A stainless steel electrode hangs face down under the acrylic ceiling of a laboratory unit's lid. This part lies between the two and holds the electrode up.

- Electrode: 160 x 200 x 2 mm, corners R1, about 0.5 kg. Its face must end 3 mm below the ceiling.
- The frame round it has a 161 x 201 mm opening. The joint between them is filled with silicone afterwards and must stay free.
- A connecting strip, 3 mm wide and 0.5 mm thick, is welded to the electrode's back. It lies on the centre line, starts 64.5 mm from the electrode's middle and leaves over one short edge.
- No fastener may show on the electrode's face.
- Load: up to 28 N pressing the electrode against the ceiling, to be spread evenly.
- Steel and acrylic warm from 20 to 50 °C and must be free to grow unequally.
- Should buffer get past the joint, the part must not soak it up.
- Make 300 a year.

Double-sided closed-cell foam tape holds the plate without a screw through its face, and does not soak up buffer. It also gives sideways. Over half the plate's length, steel and acrylic grow apart by 100 mm x 54 x 10⁻⁶ x 30 K = 0.16 mm, a small shear for 1 mm of foam. A rigid glue line would have to resist that movement.

The 3 mm between ceiling and electrode face, less 2 mm of steel, sets the thickness at 1 mm. The tape covers the whole 160 x 200 mm plate except at the connecting strip, so the pressing load is spread: 28 N over 31,800 mm² is 0.9 kPa. The plate's 5 N of weight hangs on the same area. The tape ends at the plate's edge and leaves the joint free.

A slot 5 mm wide and 38 mm long, open at one short edge, clears the connecting strip by 1 mm a side and 2.5 mm at its end. The strip is half as thick as the foam, so it does not lift the plate. Laser cutting makes this flat outline without a die.

The part in FreeCAD (millimetres):

```python
"""Cathode tape. Double-sided closed-cell tape: it lets steel and acrylic grow unequally."""

import FreeCAD as App
import Part
from FreeCAD import Vector

PLATE_W, PLATE_L, PLATE_R = 160, 200, 1
TAPE_T = 1
ROW_Y = 112.5
TAB_FOOT_Y = 48
TAB_ROOM_W = 5

tape = Part.makeBox(PLATE_W, PLATE_L, TAPE_T, Vector(-PLATE_W / 2, -PLATE_L / 2, 0))
room_l = 2 * TAB_FOOT_Y + TAB_ROOM_W
tab_room = Part.makeBox(
    TAB_ROOM_W, room_l, TAPE_T, Vector(-TAB_ROOM_W / 2, ROW_Y - room_l / 2, 0)
)
tape = tape.cut(tab_room)

upright_edges = [e for e in tape.Edges if e.BoundBox.ZLength > TAPE_T / 2]
tape = tape.makeFillet(PLATE_R, upright_edges)

result = tape
Part.show(result)
```
